Five leads cross a steel side plate through a notch in its top edge. I need the piece that holds them there, keeps them off the steel and shuts out dust.

The notch is 64 mm wide and 24 mm deep. Round it, on the outer face, runs a rebate 6 mm deep that makes the opening 70 mm wide and 27 mm deep, with 14 mm lower corners. A top plate closes the upper edge. A steel frame with the notch's own opening is screwed on from outside and holds the part in the rebate.

The leads pass 16 mm below the top edge. Across the notch, from its middle, they lie at −24, −11 and 2 mm (8 mm diameter), 14 mm (5 mm) and 24 mm (4 mm). Their plugs, up to 24 × 18 mm, are already on, and the part goes in last. 300 a year, indoors.

With the plugs already on, no lead can be threaded through a closed hole. Each hole therefore has a 0.15 mm slit up to the top edge. The grip is laid round its leads outside the fork and then pushed home, where the top plate covers the slits.

Rubber lets it open and then squeeze. The holes are 12% smaller than the leads: 7.0, 4.4 and 3.5 mm.

It is laser-cut from 6 mm sheet, as thick as the rebate is deep, so the frame closes flat over it. The outline fills the rebate, 70 × 27 mm, and its outer 3 mm are caught behind the frame. About 6 mm of rubber stay between neighbouring holes and 7.5 mm below the largest. Flat sheet needs no mould, which suits 300 pieces.

CAD program (FreeCAD, mm):

```python
"""Traction cord grip."""

import math

import FreeCAD as App
import Part
from FreeCAD import Vector

NOTCH_W, NOTCH_DEPTH, NOTCH_R = 64, 24, 11                       # cable way, which every plug passes
GRIP_T, GRIP_SEAT = 6, 3                                         # rubber cord grips, in a rebate round each notch
GRIP_SQUEEZE, GRIP_SLIT = 0.12, 0.15                             # a grip is laid round its leads outside the fork, then pushed home
TRACTION_LANES = [(-24, 8), (-11, 8), (2, 8), (14, 5), (24, 4)]  # place along the notch, cable diameter
CABLE_DROP = 16                                                  # of the cables under the top plate


def cord_grip_outline():
    x = NOTCH_W / 2 + GRIP_SEAT
    y = NOTCH_DEPTH + GRIP_SEAT
    r = NOTCH_R + GRIP_SEAT
    k = r * (1 - math.sqrt(0.5))
    edges = [
        Part.LineSegment(Vector(x, 0, 0), Vector(-x, 0, 0)),
        Part.LineSegment(Vector(-x, 0, 0), Vector(-x, r - y, 0)),
        Part.Arc(Vector(-x, r - y, 0), Vector(k - x, k - y, 0), Vector(r - x, -y, 0)),
        Part.LineSegment(Vector(r - x, -y, 0), Vector(x - r, -y, 0)),
        Part.Arc(Vector(x - r, -y, 0), Vector(x - k, k - y, 0), Vector(x, r - y, 0)),
        Part.LineSegment(Vector(x, r - y, 0), Vector(x, 0, 0)),
    ]
    return Part.Face(Part.Wire([e.toShape() for e in edges]))


def grip_hole(cable_d):
    return round(cable_d * (1 - GRIP_SQUEEZE), 1)


lanes = TRACTION_LANES

part = cord_grip_outline().extrude(Vector(0, 0, GRIP_T))
for lane, d in lanes:
    part = part.cut(Part.makeCylinder(grip_hole(d) / 2, GRIP_T, Vector(lane, -CABLE_DROP, 0)))
    part = part.cut(Part.makeBox(GRIP_SLIT, CABLE_DROP, GRIP_T, Vector(lane - GRIP_SLIT / 2, -CABLE_DROP, 0)))

result = part
Part.show(result)
```
